- Closes an oil-filled gear room in the side of a robot's wrist and guards the gear from knocks.
- Datum: the tilt axis, on the wrist's machined seat; x points toward the tool.
- Seat: 63 mm radius round the axis, narrowing toward the rear. A step stands 95 mm behind the axis.
- Opening in the seat: 97 mm across, centred on the axis.
- Inside: a gear turns with its face 4 mm below the seat. Six screw heads on a 55 mm circle stand 1 mm above the seat.
- Threads in the seat: nine M4. Six are at 56 mm radius, at ±20°, ±70° and ±120°; three are at (−80, ±36) and (−82, 0).
- Room outward: the wrist works in a 160 mm gap, and its two seats are 116 mm apart.
- Spatter and dust outside; 2,000 a year.

The turning screw heads stand proud of the seat, so a flat sheet would foul them. I mill the cover from 10 mm plate in 6061-T6 and sink a 96 mm recess 5 mm deep into its inner face. That leaves 4 mm over the heads and a 5 mm wall outside.

The recess is slightly smaller than the 97 mm opening, so the cover bears on the full width of the seat, about 14 mm. This gives liquid sealant a broad joint.

The outline follows the wrist's 63 mm radius and ends 94 mm behind the axis, 1 mm short of the step. The nine screw heads sit in 5 mm counterbores, so nothing catches in a narrow gap. A 2.5 mm bevel runs round the outer edge. Two covers make the wrist 136 mm wide. Tumbling removes the burrs before painting.

The part in CadQuery (millimetres):

```python
"""Wrist cover. The tilt axis is z, which points outward from the wrist's middle: the brief's datum, on the seat, lies at z = 58."""

import math
import cadquery as cq

CLEARANCE = {3: 3.4, 4: 4.5, 5: 5.5, 6: 6.6, 8: 9, 10: 11, 12: 13.5}
COUNTERBORE = {4: 8, 5: 10, 6: 11, 8: 15, 10: 18, 12: 20}


def polar(radius, angle, about=(0, 0)):
    return about[0] + radius * math.cos(math.radians(angle)), about[1] + radius * math.sin(math.radians(angle))


FORK_SEAT = 58
FORK_HALF = 68
FORK_R = 63
BOLT_SIZE = 4
BOLT_HEAD = FORK_SEAT + 5
BOLT_SPOTS = [*(polar(56, s * a) for s in (1, -1) for a in (20, 70, 120)), (-80, 36), (-82, 0), (-80, -36)]
HYPOID_WHEEL_OUTSIDE = 94

CORNER_U, CORNER_V, CORNER_R = -80, 39, 14
WRIST_COVER_BEVEL = 2.5


def make_wrist_cover():
    # direction from both circle centres to the points where the upper flank touches
    way = math.degrees(
        math.atan2(CORNER_V, CORNER_U) - math.acos((FORK_R - CORNER_R) / math.hypot(CORNER_U, CORNER_V))
    )
    corner = (CORNER_U, CORNER_V)
    lower_corner = (CORNER_U, -CORNER_V)

    cover = (
        cq.Workplane("XY", origin=(0, 0, FORK_SEAT))
        .moveTo(*polar(FORK_R, -way))
        .threePointArc((FORK_R, 0), polar(FORK_R, way))
        .lineTo(*polar(CORNER_R, way, corner))
        .threePointArc(polar(CORNER_R, (way + 180) / 2, corner), (CORNER_U - CORNER_R, CORNER_V))
        .lineTo(CORNER_U - CORNER_R, -CORNER_V)
        .threePointArc(polar(CORNER_R, -(way + 180) / 2, lower_corner), polar(CORNER_R, -way, lower_corner))
        .close()
        .extrude(FORK_HALF - FORK_SEAT)
        .faces(">Z")
        .edges()
        .chamfer(WRIST_COVER_BEVEL)
    )
    cover = (
        cover.faces(">Z")
        .workplane(origin=(0, 0, FORK_HALF))
        .pushPoints(BOLT_SPOTS)
        .cboreHole(CLEARANCE[BOLT_SIZE], COUNTERBORE[BOLT_SIZE], FORK_HALF - BOLT_HEAD)
    )
    wheel_room = (
        cq.Workplane("XY", origin=(0, 0, FORK_SEAT))
        .circle((HYPOID_WHEEL_OUTSIDE + 2) / 2)
        .extrude(5)
    )
    return cover.cut(wheel_room)


result = make_wrist_cover()
```
